Steam from a boiling kettle passes from the jug into a duct in the handle, and this seal keeps it from escaping between them. The jug's steel wall is 0.5 mm thick, curves round the jug with a radius of 42 mm and has a port 5.3 mm square with corners of 1.5 mm radius. Taking the wall's outer face at the middle of the port as datum, the duct's flat end stands 1.6 mm away, parallel to it and centred on the port. That end is 6.2 mm wide and 6.8 mm high, around an opening 4 mm square. The seal must stay in the port by itself while the handle is fitted, and must not narrow the duct. It works in steam at 100 °C several times a day; 200,000 are needed a year.

Silicone stands steam at 100 °C and stays soft, so I make a one-piece grommet by compression moulding.

Its flange is 2.1 mm thick and the gap is 1.6 mm in the middle, so the duct squeezes it by 24% there. At the duct's sides the wall has curved away by 0.11 mm, and the squeeze is still over 18%. At 7.9 mm across and 7.1 mm high it reaches past the end of the duct on every side. The neck fills the port.

Behind the wall a bead stands out 0.4 mm on each side and holds the grommet until the handle is on. It tapers, so it can be pushed in from outside, and it is small enough to strip out of the mould without a split cavity.

In the neck the bore is 4 mm square with rounded corners, the same as the duct, and passes about a fifth more than a round hole of the same height.

Through the flange it is 4.5 mm square. Silicone keeps its volume, so the squeezed flange bulges into the bore: the duct's rim is about 1.25 mm wide, and if half of what it displaces goes inward, that is 0.5 × 1.25 / 2 / 1.6 = 0.2 mm on each side. A 4 mm bore would therefore narrow the duct to about 3.6 mm. The wider one stands back 0.25 mm on each side, so the bulge stays clear of the duct's opening; the neck is not squeezed and needs no such room.

CAD program (OpenSCAD, mm):

```openscad
// Steam seal. A grommet in the steam port; the handle's duct presses on its flange.
//
// z = 0 is the wall's outer face at the middle of the port; z points to the duct, x down the wall.
// The flange starts 0.1 mm below z = 0, as the wall curves away to both sides.

$fn = 96;

SHEET = 0.5;
PORT_W = 5.3;
PORT_R = 1.5;
BORE = 4;
FLANGE_BORE = 4.5;  // leaves room for the squeezed flange to bulge inward
SEAL_T = 2;

eps = 0.01;

module rounded_rect(width, height, radius) {
    offset(r = radius)
        square([width - 2 * radius, height - 2 * radius], center = true);
}

module flange() {
    translate([0, 0, -0.1])
        linear_extrude(SEAL_T + 0.1)
            rounded_rect(PORT_W + 1.8, PORT_W + 2.6, PORT_R + 0.5);
}

module neck() {
    translate([0, 0, -1])
        linear_extrude(1)
            rounded_rect(PORT_W, PORT_W, PORT_R);
}

// Narrows downward by 20 degrees on all sides.
module barb() {
    height = 0.7;
    radius = PORT_R + 0.4;
    corner = (PORT_W + 0.8) / 2 - radius;

    translate([0, 0, -SHEET - 0.1 - height])
        hull()
            for (x = [-corner, corner], y = [-corner, corner])
                translate([x, y, 0])
                    cylinder(h = height, r1 = radius - height * tan(20), r2 = radius);
}

module bore() {
    translate([0, 0, -SEAL_T])
        linear_extrude(2 * SEAL_T)
            rounded_rect(BORE, BORE, PORT_R - 0.7);
}

module flange_bore() {
    linear_extrude(SEAL_T + eps)
        rounded_rect(FLANGE_BORE, FLANGE_BORE, PORT_R - 0.45);
}

module seal() {
    difference() {
        union() {
            flange();
            neck();
            barb();
        }
        bore();
        flange_bore();
    }
}

seal();
```
